This ring ties the inner end of a hairspring to a gauge's pinion shaft and must not slip under 0.010 N·mm. Taking the rear face of the 3.2 mm pinion's teeth as datum, the shaft is 1.915 mm across for the first 1.5 mm and 1.8 mm beyond, and the spring's mid-plane lies 2.35 mm away, with a back plate at 7.35 mm. The spring is a strip 0.05 mm thick and 0.15 mm high, whose straight tang runs outward from 1.0 to 1.85 mm radius before the first coil starts at 2.0 mm; the yearly need is 100,000.

A strip 0.15 mm high has no room for a hole, so the collet grips it by closing metal round it. Brass C260 is ductile enough for that and for cold heading, which forms the cup before the bore is reamed.

The 1.9 mm bore is 0.015 mm tight on the shaft's seat and is pressed home against the teeth, which sets the spring's height without a gauge. Outside, the collet is 3.6 mm across, leaving nearly 0.2 mm to the first coil. The wall is then 0.85 mm thick and holds 0.8 mm of the tang.

A slit 0.4 mm wide and 0.6 mm deep crosses the rear end, and the strip lies on its floor. Two punch marks, 0.9 mm apart, close one side of the slit over the tang. The collet is 2.9 mm long, so the slit surrounds the thinner 1.8 mm shank. Almost 0.8 mm of solid ring separates it from the press fit, which therefore does not spread it.

The model, in build123d:

```python
"""Collet. Two punch marks close one side of the slit round the hairspring's tang.

z = 0 is the spring's mid-plane; the rear face of the pinion's teeth is at z = 2.35, and the slit opens towards -z, the back plate's side.
"""

from build123d import *

CASE_T = 0.4
RECESS_H = 2.4
SEAT_Z = RECESS_H + CASE_T
BLOCK_T = 4.6
BLOCK_Z = SEAT_Z + BLOCK_T
TUBE_Z = 9.4
PINCH_H = 11.7
TIP_T = 0.4
LUG_Z = PINCH_H / 2
PLATE_T = 1
PLATE_GAP = 10
END_PLAY = 0.3
COLLET_BORE = 1.9
SECTOR_T = 0.8
PINION_W = 2.2
LINK_T = 0.5
LINK_END_PLAY = 0.3
SHOULDER_L = LINK_T + LINK_END_PLAY
COLLET_D = 3.6
SLIT_W = 0.4
SLIT_DEPTH = 0.6
STAKE_SPAN = 0.9
HAIR_T = 0.05
HAIR_W = 0.15
PILLAR_Z = BLOCK_Z + PLATE_T
SECTOR_Z = TUBE_Z + LUG_Z + TIP_T + SHOULDER_L
HAIR_Z = PILLAR_Z + PLATE_GAP / 2
SHAFT_Z = PILLAR_Z + END_PLAY / 2
UP = (Align.CENTER, Align.CENTER, Align.MIN)
GEAR_Z = SECTOR_Z - SHAFT_Z
TEETH_Z = GEAR_Z + (SECTOR_T - PINION_W) / 2
COLLET = [(0, HAIR_W / 2 - SLIT_DEPTH), (COLLET_D, SHAFT_Z + TEETH_Z - HAIR_Z)]  # it is pressed home against the pinion's teeth


def stepped(steps):
    with BuildPart() as piece:
        for (_, start), (d, end) in zip(steps, steps[1:]):
            with Locations((0, 0, start)):
                Cylinder(d / 2, end - start, align=UP)
    return piece.part


with BuildPart() as collet:
    add(stepped(COLLET))
    Hole(COLLET_BORE / 2)
    with BuildSketch(Plane.XY.offset(HAIR_W / 2)):
        Rectangle(COLLET_D, SLIT_W, align=(Align.MAX, Align.CENTER))
        with GridLocations(0, STAKE_SPAN, 1, 2):
            Rectangle(COLLET_D, SLIT_W / 2, align=(Align.MIN, Align.CENTER))
    extrude(amount=-SLIT_DEPTH, mode=Mode.SUBTRACT)
    Box(2 * COLLET_D, HAIR_T, HAIR_W, mode=Mode.SUBTRACT)

result = collet.part
```
